A spring balancer helps a robot's shoulder. Its barrel swings between two ears, and this part is the cradle that holds them on the robot's frame.

Datum: mid-plane x 0, frame seat z 0, swing axis at y 0, z 278; y points to the arm.
- Frame: six M16 at x −65, 0, 65 and y 81, 184; two 16 mm dowels at x ±65, y 133, of which the one at x 65 is a diamond pin, free along x.
- Barrel: 336 diameter, 368 wide over its bosses. It tilts from 9° nose down to 31° nose up. Under its middle hang a lifting lug, 24 wide and with its corners rounded by 20, which reaches 204 from the barrel's centre line at 61 to 109 ahead of the swing axis, and a breather, 8 across its end, which reaches 191 at 95 behind it.
- Pins: 48 diameter, slid in from outside, from x ±184 to ±229, with a 12 wide groove at ±207 for a lock. A pressed cap closes each bore outside the pin.
- Cable brackets: four 7 mm through holes in each arm, at y 24 and 76, z 202, and at y 52 and 92, z 138.

The barrel pulls forwards and up to 31° upwards with as much as 40 kN, shared by both ears, millions of times. Outdoor-grade corrosion isn't needed, only oil mist. We build 3,000 a year.

The pull reverses nothing but repeats for years, so I want smooth sections without welds: a sand casting in ductile iron, laid on its side with a core between the ears.

The shape is a bow. It rises from a flat foot, passes under the barrel and ends in two ears 116 mm across and 51 mm thick. The bow's middle stays 221 mm below the swing axis, which leaves 53 mm under the barrel when it is level, and 17 under its lug. The tilt needs that much: the lug passes some 5 mm above the bow at full nose down, and the breather about 6 mm at full nose up. With the bow 218 below the axis they would pass at 2.6 and about 3 mm, and two raw castings, each 2 mm out, can use that up. Each arm is about 160 mm deep in the direction of the pull. At its foot, 17 kN forwards on a lever of some 220 mm gives about 15 MPa in bending. The arm leans there, so the pull also twists it, with about 17 MPa of shear. With the 10 kN of lift on each ear that comes to some 35 MPa, still little for ductile iron, so the cradle is stiff rather than highly stressed.

The foot has reamed holes for the two dowels, which take the shear so that the six screws only clamp. Both 48 mm bores are finished in one line, because the pins must share an axis. An M10 set screw enters each ear from the front and drops into the pin's groove.

The model, in CadQuery:

```python
"""Cradle, drawn where it stands on the robot: its mid-plane is x 200, the frame seat z 372, and the swing axis lies at y -349, z 650."""

import math
import cadquery as cq

STOCK = 4
LEAN = 1.1
TOOLING = 7  # holes by which a casting is screwed to the mill's plate
CRADLE_SEAT = 372
CRADLE_FOOT_TOP = 418
EAR_IN = 186
EAR_OUT = 237
EAR_R = 58
CRADLE_FOOT = [(108, -296, 40), (150, -128, 40)]  # its corners, from the middle
BOW_ROWS = [((0, 429), (0, 380), -346, -214), ((62, 435), (78, 382), -352, -215), ((122, 457), (160, 406), -377, -220), ((167, 503), (215, 468), -400, -226),  # the middle is low, to clear the barrel's lug and breather
            ((187, 560), (235, 552), -398, -236), ((189, 600), (235, 600), -394, -254), ((189, 665), (235, 665), -396, -292)]
CRADLE_BOLTS = [(x, y) for x in (135, 200, 265) for y in (-268, -165)]
CRADLE_DOWEL, CRADLE_DOWELS = (16, 40), [(x, -216) for x in (135, 265)]  # they take the balancer's pull
TRUNNION = (200, -349, 650)
EAR_BOSSES, EAR_BOSS = [(-325, 574), (-273, 574), (-297, 510), (-257, 510)], 243
CRADLE_BOLT_SEAT, EAR_LOCK = 412, 207


def outline(points):
    """A polygon; the third number rounds that corner."""
    face = cq.Face.makeFromWires(cq.Wire.makePolygon([cq.Vector(u, v, 0) for u, v, _ in points], close=True))
    for u, v, r in points:
        corner = min(face.Vertices(), key=lambda c: math.hypot(c.X - u, c.Y - v))
        face = face.fillet2D(r, [corner])
    return face.outerWire()


def bow_section(s, inner, outer, rear, front):
    """It narrows outward, for the pattern's draft."""
    a, b = [cq.Vector(TRUNNION[0] + s * x, 0, z) for x, z in (inner, outer)]
    depth, out = (b - a).Length, (b - a).normalized()
    plane = cq.Plane(a, xDir=out, normal=out.cross(cq.Vector(0, 1, 0)))
    wire = outline([(0, rear, 9), (depth, rear + 4, 15), (depth, front - 4, 15), (0, front, 9)])
    return wire.moved(plane.location)


def holes(points, d, start, end):
    """Upright cylinders between two levels."""
    return cq.Workplane("XY", origin=(0, 0, start)).pushPoints(points).circle(d / 2).extrude(end - start)


x = TRUNNION[0]
middle = (x, 0, 0)

# the casting
bow = cq.Solid.makeLoft([bow_section(-1, *row) for row in BOW_ROWS[:0:-1]] + [bow_section(1, *row) for row in BOW_ROWS])

foot = (
    cq.Workplane("XY", origin=(0, 0, CRADLE_SEAT - STOCK))
    .add(outline([(x + s * u, y, r) for s in (1, -1) for u, y, r in CRADLE_FOOT[::s]]).moved(cq.Location((0, 0, CRADLE_SEAT - STOCK))))
    .toPending()
    .extrude(CRADLE_FOOT_TOP - CRADLE_SEAT + STOCK, taper=2)
    .faces(">Z").edges().fillet(18)
)

ear = (
    cq.Workplane("YZ", origin=(x + EAR_IN, TRUNNION[1], TRUNNION[2]))
    .circle(EAR_R + 1)
    .extrude(EAR_OUT + 3 - EAR_IN, taper=LEAN)
)
bosses = (
    cq.Workplane("YZ", origin=(x + EAR_BOSS - 36, 0, 0))
    .pushPoints(EAR_BOSSES)
    .circle(16)
    .extrude(36, taper=5)
    .faces(">X").edges().fillet(3)
)

body = cq.Workplane(obj=bow).union(foot)
for shape in (ear, bosses):
    body = body.union(shape).union(shape.mirror("YZ", middle))

# foot
body = body.cut(cq.Workplane("XY").box(320, 220, STOCK + 1, centered=False).translate((40, -330, CRADLE_SEAT - STOCK - 1)))

# tooling holes, with the heads sunk under a face that is milled
raw = CRADLE_SEAT - STOCK
tooling_points = [(x + a, -220 + b) for a in (-32, 32) for b in (-60, 60)]
head = (
    cq.Workplane("XZ")
    .polyline([(0, -1), (10, -1), (10, STOCK + 7), (0, STOCK + 13)])
    .close()
    .revolve(360, (0, 0, 0), (0, 1, 0))
)
for u, v in tooling_points:
    body = body.cut(head.translate((u, v, raw)))
body = body.cut(holes(tooling_points, TOOLING, raw - 1, raw + 68))

# screws and their seats
bow_top = BOW_ROWS[0][0][1]
body = body.cut(holes(CRADLE_BOLTS[::2], 27, CRADLE_BOLT_SEAT, bow_top + 13))
body = body.cut(holes(CRADLE_BOLTS[1::2], 27, CRADLE_BOLT_SEAT, CRADLE_FOOT_TOP + 3))
body = body.cut(holes(CRADLE_BOLTS, 17.5, CRADLE_SEAT - 1, CRADLE_SEAT + 42))

# dowels: each of two pieces takes half of a dowel
dowel_end = CRADLE_SEAT + CRADLE_DOWEL[1] / 2 + 0.5
body = body.cut(holes(CRADLE_DOWELS, CRADLE_DOWEL[0], CRADLE_SEAT - 1, dowel_end))
body = body.cut(holes(CRADLE_DOWELS, CRADLE_DOWEL[0] - 0.3, CRADLE_SEAT - 1, dowel_end + 1))

# ear face and pin seat, with its lead-in chamfer
pin_seat = (
    cq.Workplane("XY", origin=TRUNNION)
    .polyline([(EAR_IN - 1, 0), (EAR_IN - 1, 24), (EAR_OUT - 1, 24), (EAR_OUT, 25),
               (EAR_OUT, EAR_R + 2), (EAR_OUT + 4, EAR_R + 2), (EAR_OUT + 4, 0)])
    .close()
    .revolve(360, (0, 0, 0), (1, 0, 0))
)

# holes for cable brackets
bracket_holes = (
    cq.Workplane("YZ", origin=(x + EAR_BOSS + 1, 0, 0))
    .pushPoints(EAR_BOSSES)
    .circle(TOOLING / 2)
    .extrude(-81)
)

# the pins' set screws go in from the front
lean = math.radians(55)
set_screw = (
    cq.Workplane(cq.Plane(TRUNNION, (1, 0, 0), (0, math.sin(lean), math.cos(lean))))
    .workplane(offset=EAR_R + 2)
    .pushPoints([(EAR_LOCK, 0)])
    .circle(5)
    .extrude(-40)
)

for tool in (bracket_holes, pin_seat, set_screw):
    body = body.cut(tool).cut(tool.mirror("YZ", middle))

result = body
```
